Spilled reagent must not creep under an aluminium block and through the deck openings that it covers. We need the seal between the two.

The block's foot is 75 mm wide and 28 mm deep, and it stands 0.4 mm above a flat deck. Measured from the middle of the block's inner edge, these pass through the joint:
- a belt opening 29 × 14 mm with 3.5 mm corners, its centre 15 mm in;
- four M4 screws at ±20 mm, 6 and 17 mm in;
- a hex key for M3 set screws at ±28.5 mm, 5 mm in.

At the far edge the deck rounds off over its last 2 mm. Expect water, detergent, wiping with 70% ethanol, and some grease from inside. Quantity: 1,000 a year.

The gap is 0.4 mm, so I take 0.5 mm sheet and squeeze it by a fifth. Thin rubber also keeps the block from rocking on its screws. Nitrile suits the grease and stands brief contact with the cleaning liquids.

The piece is flat with many holes, so one stroke of a cutting die makes it. The outline is 74 × 25.5 mm. It stays 0.5 mm inside the block at the inner edge and sides, so no rubber shows, and 2 mm inside at the far edge, where the deck curves away and could not press on it. The corners have a 1 mm radius.

The belt opening is cut to its full size, which leaves a 4 mm band behind it. The screws get 4.5 mm holes and the key 3 mm holes.

The model, in CadQuery:

```python
"""Drive gasket."""

import cadquery as cq

EDGE_R = 2
M4_CLEAR = 4.5
ROD_X = 28.5
SEAL_T = 0.5
SEAL_INSET = 0.5
DRIVE_W = 75
DRIVE_T = 28
SET_SCREW_Y = 5
KEY_HOLE = 3
MOUNT_X = 20
DRIVE_MOUNTS = (6, 17)
BELT_HOLE, BELT_HOLE_Y, BELT_HOLE_R = (29, 14), -15, 3.5  # through the block's floor, its gasket and the deck

DRIVE_SEAL = (DRIVE_W - 2 * SEAL_INSET, DRIVE_T - SEAL_INSET - EDGE_R)

belt_hole = (
    cq.Workplane("XY", origin=(0, BELT_HOLE_Y, 0))
    .rect(*BELT_HOLE)
    .extrude(SEAL_T)
    .edges("|Z")
    .fillet(BELT_HOLE_R)
)

gasket = (
    cq.Workplane("XY")
    .center(0, -(SEAL_INSET + DRIVE_SEAL[1] / 2))
    .rect(*DRIVE_SEAL)
    .extrude(SEAL_T)
    .edges("|Z")
    .fillet(2 * SEAL_INSET)
    .faces(">Z")
    .workplane(origin=(0, 0, SEAL_T))
    .pushPoints([(x, -y) for x in (-MOUNT_X, MOUNT_X) for y in DRIVE_MOUNTS])
    .hole(M4_CLEAR)
    .faces(">Z")
    .workplane(origin=(0, 0, SEAL_T))
    .pushPoints([(x, -SET_SCREW_Y) for x in (-ROD_X, ROD_X)])
    .hole(KEY_HOLE)
    .cut(belt_hole)
)

result = gasket
```
